- Presses two bronze contact blades together on the round collar of a fuse cap, with about 12 N a side.
- Datum: top of a steel shelf, midway between the blades; y across, z up from the shelf.
- Held on the shelf by two M5 screws at y = ±6. The blades' feet are clamped on top of it, and a steel foot 26 mm wide on top of those.
- Blades are 20 mm wide. Their outer faces stand at y = ±18.75 up to z = 22, then close in to y = ±15 from z = 32 to 64, with the cap in place. Above that they flare outward.
- Cap centre: z = 45.
- The blades must be free to spread when the cap is pushed in.
- Outdoors, warm from 200 A. 3,000 a year.

Bronze that carries current gets warm and slowly loses its spring force, so a separate steel clasp supplies the grip. Stainless spring steel 301 holds its force and does not rust.

The clasp is one strip, 20 mm wide to match the blades and 0.8 mm thick, bent into a U with its ends turned inward. The legs rise from y = ±22. Sprung open by the blades, they still bow inward by up to 0.8 mm, which leaves about 2 mm to the blades' lower part, so the blades can spread. The turned-in ends touch the blades at z = 59, close under the flare.

Each leg is a cantilever with a rate of about 2.4 N/mm. Its end presses on the blade higher up than the cap does, so 12 N on the cap takes about 12 N × 45/59 = 9.2 N at the end, and some 4 mm of deflection. Each leg is therefore bent 4° inward of upright, which makes the bends at the foot 94°; a clasp with upright legs would only touch the blades and not grip at all. The program draws this free shape. Its ends stand 22 mm apart, and are spread to 30 mm to let the blades in. The stress at the foot is 9.2 N × 59 mm / 2.13 mm³ = 255 MPa, modest for hard 301.

Laser cutting and four bends of 3.5 mm inside radius form it. Two 5.5 mm holes take the screws.

The part in build123d (millimetres):

```python
"""Jaw spring, drawn in its free shape. The blades spread its legs when the cap is in place."""

from build123d import *

CLEAR = {3: 3.1, 5: 5.5, 8: 9}
LEAF_T, BACKING_T = 1.5, 0.8
JAW_W = 20
JAW_SCREW_Y = 6
JAW_GAP = 27  # grips the cap's collar with 12 N a side, and keeps contact for the first 20 of the cap's way out
CLASP_HALF, CLASP_H, CLASP_R = 22, 59, 3.5
JAW_SET = 4  # degrees by which each leg is bent inward of upright; gives the grip


def both_sides(points):
    return [(-u, v) for u, v in reversed(points)] + points


def beside(points, gap):
    """The corners of a line that runs that far to the left of another."""
    left = [(Vector(b) - Vector(a)).normalized().rotate(Axis.Z, 90) for a, b in zip(points, points[1:])]
    return [Vector(p) + (a + b) * gap / (1 + a.dot(b)) for p, a, b in zip(points, [left[0], *left], [*left, left[-1]])]


def strip(plane, points, thickness, radius, width):
    """Sheet bent along a centre line, with that inside radius."""
    left, right = beside(points, thickness / 2), beside(points, -thickness / 2)
    with BuildPart() as sheet:
        with BuildSketch(plane) as section:
            Polygon(*right, *reversed(left), align=None)
            for i in range(1, len(points) - 1):
                turns_left = (left[i] - left[i - 1]).cross(left[i + 1] - left[i]).Z > 0
                for corner, inside in ((left[i], turns_left), (right[i], not turns_left)):
                    fillet(section.vertices().sort_by_distance(corner)[0], radius if inside else radius + thickness)
        extrude(amount=width / 2, both=True)
    return sheet.part


upright = [(CLASP_HALF, BACKING_T / 2), (CLASP_HALF, CLASP_H), (JAW_GAP / 2 + LEAF_T, CLASP_H)]
foot = Vector(upright[0])
free = [foot + (Vector(p) - foot).rotate(Axis.Z, JAW_SET) for p in upright]
path = [(p.X, p.Y) for p in free]
with BuildPart() as spring:
    add(strip(Plane.YZ, both_sides(path), BACKING_T, CLASP_R, JAW_W))
    with GridLocations(0, 2 * JAW_SCREW_Y, 1, 2):
        Hole(CLEAR[5] / 2)

result = spring.part
```
